For a lit globe 320 mm across we need the printed skin of the northern half. A translucent styrene plastic (SAN) will be injected behind it, and the two must bond without glue.

From the ball's centre: the outside radius is 160 mm. At the pole a hub 8 mm across comes through the skin. The mould has a locating peg there, 3 mm across and centred 4 mm from the axis, which must fix the map's rotation. At the equator a band will cover everything up to 2.25 mm north, and the southern skin comes up from below; the two must never overlap.

Light from a 2.8 W lamp shines through from inside. The map is printed flat on our presses. 30,000 a year.

Print goes on flat sheet, so the skin has to be formed afterwards. PVC prints well, vacuum forms easily and bonds to the styrene injected behind it.

A half ball has twice the area of the flat disc it comes from, so the sheet thins to about half. A 0.5 mm sheet ends near 0.25 mm, which passes light. The map is drawn to allow for that stretch. The form is a plain half ball with no undercut, so it lifts off its tool.

After forming, the pole is cut to 8 mm for the hub, with a 3 mm round notch at its edge that drops over the mould's peg and fixes the rotation. The rim is trimmed 0.5 mm short of the equator. That keeps it off the southern skin, and the covering band still overlaps it by 1.75 mm.

CAD program (FreeCAD, mm):

```python
"""North film."""

import FreeCAD as App
import Part
from FreeCAD import Vector

BALL_R = 160
FILM_T, FILM_TRIM = 0.25, 0.5  # the map film ends short of the equator, under the tape
FILM_NOTCH = 3  # at the polar hole's edge; keys the map in the shell's mould
SHELL_R = BALL_R - FILM_T
HUB_D = 8

Z = Vector(0, 0, 1)


def dome(radius):
    """Solid half ball, north of the equator."""
    return Part.makeSphere(radius, Vector(0, 0, 0), Z, 0, 90, 360)


hole = HUB_D

# the seams of hole and notch lie in each other's opening, so each wall is one face
polar_hole = Part.makeCylinder(hole / 2, 2 * BALL_R).rotated(Vector(0, 0, 0), Z, 90)
notch_at = Vector(0, hole / 2, 0)
notch = Part.makeCylinder(FILM_NOTCH / 2, 2 * BALL_R, notch_at).rotated(notch_at, Z, -90)
trim = Part.makeCylinder(2 * BALL_R, 2 * FILM_TRIM, Vector(0, 0, -FILM_TRIM))

result = dome(BALL_R).cut(dome(SHELL_R)).cut(polar_hole).cut(notch).cut(trim)
Part.show(result)
```
